Helium at 7 bar, and at most 26 bar, leaves a cold head through this fitting, which joins an aluminium cover to a bought hose coupling. Taking the cover's face as datum, there is an M16x1.5 thread below it with a 20 mm seat, 1.15 mm deep, for a 16 × 1.5 mm O-ring; the coupling's back stands 13 mm above it, with a 3/4-16 UNF thread 12 mm deep and a 12 × 2 mm O-ring at the bottom. A hose or hand may push sideways with 200 N at 48 mm from the face. The yearly need is 400.

Two threads, two face seals and a clear gas path make this a turned part. I use 304L hexagon bar, so the spanner flats come with the stock. At 22 mm across flats, the hexagon covers the whole 20 mm O-ring seat and clamps metal to metal round it.

The M16 stud is 12 mm long. The other end reaches 25 mm from the face, so its flat end meets the O-ring at the bottom of the coupling's thread. Both ends have a relief 3 mm wide and 1.1 mm deep next to the hexagon; the one on the stud lets it screw fully home.

A 10 mm bore runs right through. The weakest section is the stud's relief, 13.8 mm outside and 10 mm inside, with a modulus of 187 mm³. The side push gives 200 × 48 / 187 = 51 MPa, well under the 170 MPa yield.

The model, in build123d:

```python
"""Return adapter."""

from math import cos, radians, sin
from build123d import *

RETURN_PORT = ((0, -32), 16, 1.5)
LINE_BORE = 10
ADAPTER_AF, ADAPTER_HEX, ADAPTER_STUD, ADAPTER_NECK = 22, 7, 12, 6
UNF_D = 19.05
UNF_L = 12
ADAPTER_L = ADAPTER_HEX + ADAPTER_NECK + UNF_L
UNDERCUT_W, UNDERCUT = 3, 1.1  # thread reliefs
UP = Align.CENTER, Align.CENTER, Align.MIN


def circle_of(d, count, start=0):
    return [(d / 2 * cos(a), d / 2 * sin(a)) for a in (radians(start + 360 * i / count) for i in range(count))]


def disc(d, z0, z1, mode=Mode.ADD):
    with Locations((0, 0, z0)):
        Cylinder(d / 2, z1 - z0, align=UP, mode=mode)


def groove(inside, outside, z0, width):
    band = Solid.make_cylinder(outside / 2, width) - Solid.make_cylinder(inside / 2, width)
    add(Pos(0, 0, z0) * band, mode=Mode.SUBTRACT)


def hexagon(flats, z0, z1, mode=Mode.ADD):
    corners = [(x, y, z0) for x, y in circle_of(flats / cos(radians(30)), 6)]
    add(Solid.extrude(Face(Wire.make_polygon(corners)), (0, 0, z1 - z0)), mode=mode)


def rims(part, *places):
    """The circular edges about z that lie at the given (diameter, height)."""
    return [e for e in part.edges().filter_by(GeomType.CIRCLE) for d, z in places
            if abs(e.radius - d / 2) < 1e-4 and (e.arc_center - Vector(0, 0, z)).length < 1e-4]


stud = RETURN_PORT[1]
with BuildPart() as p:
    hexagon(ADAPTER_AF, 0, ADAPTER_HEX)
    disc(stud, -ADAPTER_STUD, 0)
    disc(UNF_D, ADAPTER_HEX, ADAPTER_L)
    chamfer(rims(p, (UNF_D, ADAPTER_L), (stud, -ADAPTER_STUD)), 1)
    for d, z in (stud, -UNDERCUT_W), (UNF_D, ADAPTER_HEX):
        groove(d - 2 * UNDERCUT, d, z, UNDERCUT_W)
    Hole(LINE_BORE / 2)

result = p.part
```
